The squeegee of a floor-cleaning robot needs a backbone along its curved length. It carries two wiper walls, a suction pipe, guide rollers and support castors. Datum: centre of the squeegee's arc; angles from the middle.
- Below: steel walls at radius 1,368 to 1,371 and 1,391 to 1,394, reaching 18.6° each way, with a 20 mm suction channel between. Clamping layers lie outside them, from radius 1,360 to 1,400.
- Above, at radius 1,381: suction pipe 40 mm across with a 37 mm bore, at 0°, leaning 15° rearward; M8 knobs of the towing arm at ±3.3°; M8 roller screws at ±17.4°; M6 bracket screws at ±10.2° and ±12.6°.
- Load: a roller that catches a wall takes up to 1,200 N rearward.
- Always wet, with detergent. 300 a year.

A roller caught on a wall sets the strength. From roller to knob is 413 − 80 = 333 mm, so 1,200 N bends the beam with 400 N m. An 8 mm plate, 40 mm wide, has about 2,116 mm³ at the knob's hole, which gives 189 MPa. That is close below the yield of 304, some 210 MPa, before the welded walls help.

Stainless 304 stands the detergent. Cut flat by laser, the arc needs no bending. Its 40 mm width covers all the layers beneath, from radius 1,360 to 1,400.

At 8 mm the plate takes M8 and M6 threads directly, so most of what stands on it needs no loose nut below. At the middle it widens to a 52 mm disc, which leaves 6 mm at the sides of the leaning pipe for its weld, and 5.3 mm before and behind it. The suction slot is 20 × 30 mm, as wide as the channel and inside the pipe's bore. The edges are brushed for the hands that change the rubbers.

The part in FreeCAD (millimetres):

```python
"""Beam. The origin is the centre of the arc, at floor level: the plate lies from z = 57 to 65, and +y is rearward."""

import math
import FreeCAD as App
import Part
from FreeCAD import Vector

UP = Vector(0, 0, 1)
BLADE_T = 4
BEAM_R = 1360
BEAM_TOP = 65
BEAM_T = 8
BEAM_HALF = 18.8
FRONT_BAND = 4
REAR_BAND = 2
WALL_T = 3
CHANNEL = 20
CHANNEL_AT = FRONT_BAND + BLADE_T + WALL_T
REAR_FACE = CHANNEL_AT + CHANNEL + WALL_T
BEAM_W = REAR_FACE + BLADE_T + REAR_BAND
END_ROLLER_AT = 17.4
FORK_AT = 3.3
BRACKET_AT = (10.2, 12.6)
SPOUT = (40, 1.5, 45)


def mirrored(place):
    """The same place on the other side."""
    return Vector(-place.x, place.y, place.z)


def both(*places):
    """Places on the left side, each after its twin on the right."""
    return [p for place in places for p in (mirrored(place), place)]


def holes(places, d, depth):
    """Holes that go down from each place."""
    return [Part.makeCylinder(d / 2, depth + 0.5, place - UP * depth) for place in places]


def pad(width, height, radius, at, depth, above=0.5):
    """A block with rounded corners, from above the place down to depth."""
    block = Part.makeBox(width, height, depth + above, at - Vector(width / 2, height / 2, depth))
    corners = [e for e in block.Edges if e.BoundBox.ZLength > (depth + above) / 2]
    return block.makeFillet(radius, corners)


def sin(degrees):
    return math.sin(math.radians(degrees))


def cos(degrees):
    return math.cos(math.radians(degrees))


def on_beam(degrees, z=BEAM_TOP):
    """A place over the middle of the squeegee's channel, from the centre of its arc."""
    radius = BEAM_R + CHANNEL_AT + CHANNEL / 2
    return Vector(radius * sin(degrees), radius * cos(degrees), z)


BEAM_UNDER = BEAM_TOP - BEAM_T


def arc_band(inner, outer, half, z):
    def at(radius, degrees):
        return Vector(radius * sin(degrees), radius * cos(degrees), z)

    return Part.Face(Part.Wire([
        Part.Arc(at(inner, -half), at(inner, 0), at(inner, half)).toShape(),
        Part.LineSegment(at(inner, half), at(outer, half)).toShape(),
        Part.Arc(at(outer, half), at(outer, 0), at(outer, -half)).toShape(),
        Part.LineSegment(at(outer, -half), at(inner, -half)).toShape(),
    ]))


beam = arc_band(BEAM_R, BEAM_R + BEAM_W, BEAM_HALF - 0.2, BEAM_UNDER).extrude(UP * BEAM_T)
beam = beam.fuse(Part.makeCylinder((SPOUT[0] + 12) / 2, BEAM_T, on_beam(0, BEAM_UNDER))).removeSplitter()
beam = beam.cut(pad(30, CHANNEL, 5, on_beam(0), BEAM_T + 1))
beam = beam.cut(holes(both(on_beam(END_ROLLER_AT), on_beam(FORK_AT)), 8, BEAM_T + 1))
beam = beam.cut(holes(both(*map(on_beam, BRACKET_AT)), 6, BEAM_T + 1))

result = beam
Part.show(result)
```
